Background: the cast aluminium shoulder of a robot turns above a fixed base. This piece hangs from the shoulder and strikes a steel lug on the base at either end of the swing.

Requirements, with radii from the turning axis and depths below the shoulder's underside:
- It sits in a pocket 52.1 × 14.1 mm, 10 deep into the shoulder, corner radius 4.25, centred on radius 80.5 with its long side tangential. Two M6 threads lie in it at radius 79.5, 18 mm to each side.
- The base's lug spans radii 73.5 to 86 and is 9° wide with radial flanks; its top is 8 mm down. Screw heads on the base begin 18.5 mm down.
- The swing must reach 170° each way.
- It takes 430 N m from the drive, and about 14 kN in a full-speed hit.
- Grease and some dust; 500 pieces a year.

The screws should only keep this piece in its pocket, so the blow goes into the pocket's end through a plate of 52 × 14 × 10 mm. At 14 kN that averages 14,000 / (14 × 10) = 100 MPa on the aluminium. The 5 mm flat between the corner radii bears first, at up to 280 MPa, so the pocket must be looked over after such a hit.

One lug stands on the plate. It covers the same radii as the base's lug, 73.5 to 86, and its flanks point at the axis, so the two meet face to face. It is 9° wide; together they block 18°, which leaves ±171°. It reaches 16.5 mm below the shoulder: 8.5 of overlap, and 2 clear of the base's screw heads.

Bending at its root is about 14,000 × 12.25 / 328 mm³ = 520 MPa in a full-speed hit, too much for plain mild steel. It is milled from tempered 42CrMo4 bar, with two 6.6 mm holes, then tumbled and blackened.

The part in build123d (millimetres):

```python
"""J1 stop dog.

Drawn upside down: z = 0 is the face on the pocket's floor, z points down to the base, and the shoulder's underside is at z = 10.
x points outward from the turning axis, J1, which is at x = -80.5.
"""

import math
from types import SimpleNamespace as Sizes
from build123d import *

X = Vector(1, 0, 0)
Y = Vector(0, 1, 0)
Z = Vector(0, 0, 1)
CLEAR = {3: 3.4, 4: 4.5, 5: 5.5, 6: 6.6, 8: 9, 12: 13.5, 16: 17.5}
J1_LUG = Sizes(near=73.5, far=86, angle=9, r=1)
J1_DOG = Sizes(plate=(14, 52, 4.5), t=10, high=26.5, screws=[(-1, -18), (-1, 18)], screw=6)  # plate: across, along, corner radius


def facing(at, way, across=None):
    return Plane(at, x_dir=across or (X if abs(way.X) < 0.9 else Y), z_dir=way)


def on(plane, points, z=0):
    return [plane.from_local_coords((u, v, z)) for u, v in points]


J1_DOG_X = J1_LUG.near + J1_DOG.plate[0] / 2


def polygon(points, radius=0):
    face = Face(Wire.make_polygon(points))
    return face.fillet_2d(radius, face.vertices()) if radius else face


def half_section(points):
    """The face that a turned shape is revolved from; its points are (diameter, z)."""
    return polygon([(d / 2, 0, z) for d, z in points])


CUTS = []


def machine(kind, tools, way, **sizes):
    add(tools, mode=Mode.SUBTRACT)
    CUTS.append(Sizes(kind=kind, way=way, **sizes))


def stepped(spots, way, steps, above=0):
    """Round cutters of (diameter, depth) steps."""
    tool = Solid.revolve(half_section([(0, above), (steps[0][0], above), *((d, -z) for d, z in steps), (0, -steps[-1][1])]), 360, Axis.Z)
    return [Location(facing(spot, way)) * tool for spot in spots]


def drilled(spots, way, d, depth, above=0, sink=0):
    """Sink: the mouth of a 90 degree countersink."""
    steps = [(sink, 0.001), (d, (sink - d) / 2), (d, depth)] if sink else [(d, depth)]
    machine("drill", stepped(spots, way, steps, above), way, spots=spots, d=d, depth=depth, above=above, sink=sink)


def flat(points, z=0):
    return on(Plane.XY, points, z)


def symmetric(points, radius):
    """A plate's outline from its upper half."""
    return polygon(flat([*((x, -y) for x, y in points), *points[::-1]]), radius)


def stop_lug(lug):
    """Its flanks point at the joint's axis, so that it strikes with a whole face."""
    lean = math.tan(math.radians(lug.angle / 2))
    return symmetric([(x, x * lean) for x in (lug.near, lug.far)], lug.r)


with BuildPart() as dog:
    with BuildSketch():
        RectangleRounded(*J1_DOG.plate)
    extrude(amount=J1_DOG.t)
    extrude(Pos(-J1_DOG_X, 0) * stop_lug(J1_LUG), J1_DOG.high, dir=Z)
    drilled(flat(J1_DOG.screws), -Z, CLEAR[J1_DOG.screw], J1_DOG.t)

result = dog.part
```
